Operators of a glue dispensing robot fix their work to this part, which travels under the tip at up to 500 mm/s.

- It must offer a flat area of 300 x 200 mm, the 300 across the travel.
- Users' fixtures have M4 screws on a 20 mm raster.
- It rests on two pads of the saddle, each 11 wide and 120 long along the travel, centred 66.5 to either side of the middle. Each pad has M5 threads 30 ahead of and behind the middle, and a 4 mm dowel, 5 proud, at its middle.
- The tip comes down to 13 mm above the pads, so the top surface must stay below that.
- A fixed cover, 120 wide, runs along the travel under the middle. Its top is 4 below the pads.
- Work weighs up to 5 kg, and 50 N may rest on an outer edge.
- Nothing may stand above the surface. Glue is scraped and wiped off.
- Make 500 a year.

The brief asks for a flat, threaded surface less than 13 mm thick. A 10 mm plate of 6061-T6 leaves 3 mm under the tip and gives each M4 its full 10 mm of thread. The threads go right through, so fixture screws may reach no more than 10 mm into the table: longer ones can press on the pads or catch the cover. The blank is laser-cut oversize, drilled and tapped, then milled round its edge to 300 x 200 mm.

From pad to outer edge it overhangs 78 mm. With 50 N there, and only the 120 mm of width that a pad backs counted, it sags 50 x 78³ / (3 x 69,000 x 10,000) = 0.011 mm, so it needs no ribs.

The raster has 14 x 10 places. Four are left out, at the M5 screws, which leaves 136 threads. The M5 heads sink 5.5 mm and end 0.5 mm below the surface.

Dowel holes are blind, 6 mm deep from below, so glue cannot run into them. One is round and the other a slot pointing at it. Fixtures get threads only. Four counterbored M4 holes on a 60 x 140 mm rectangle would hold nothing, as they would be sunk from above and have no thread below them, and they would cost users four places of the raster.

CAD program (CadQuery, mm):

```python
"""Table."""

import math
import cadquery as cq

BOTH = (-1, 1)
CLEARANCE = {3: 3.4, 4: 4.5, 5: 5.5, 6: 6.6, 8: 9.0, 10: 11.0}
COUNTERBORE = {3: 6.5, 4: 8.0, 5: 9.5, 6: 11.0}
DRILL_POINT = 118


def point_of(d):
    """Length of a twist drill's point."""
    return d / 2 / math.tan(math.radians(DRILL_POINT / 2))


small_slip = 4.02
dowel_float = 1

saddle_half = 72
cheek_t = 11
table_screws = [(a * (saddle_half - cheek_t / 2), b * 30) for a in BOTH for b in BOTH]
table_dowels = [(s * (saddle_half - cheek_t / 2), 0, 0) for s in BOTH]
table_size, table_t, table_r, grid_step, grid_count = (300, 200), 10, 3, 20, (14, 10)
table_grid = [((i - (grid_count[0] - 1) / 2) * grid_step, (j - (grid_count[1] - 1) / 2) * grid_step) for j in range(grid_count[1]) for i in range(grid_count[0])]

dowel = (
    cq.Workplane("XZ")
    .polyline([(0, 0), (small_slip / 2, 0), (small_slip / 2, 6), (0, 6 + point_of(small_slip))])
    .close()
    .revolve(360, (0, 0), (0, 1))
    .translate(table_dowels[0])
)
dowel_slot = (
    cq.Workplane("XY", origin=table_dowels[1])
    .slot2D(dowel_float + small_slip, small_slip)
    .extrude(6)
)

table = (
    cq.Workplane("XY")
    .box(*table_size, table_t, centered=(True, True, False))
    .edges("|Z")
    .fillet(table_r)
    .faces(">Z")
    .workplane(origin=(0, 0, table_t))
    .pushPoints([g for g in table_grid if all(math.dist(g, p) > 8 for p in table_screws)])
    .hole(4)
    .faces(">Z")
    .workplane(origin=(0, 0, table_t))
    .pushPoints(table_screws)
    .cboreHole(CLEARANCE[5], COUNTERBORE[5], table_t - 4.5)
    .cut(dowel)
    .cut(dowel_slot)
)

result = table
```
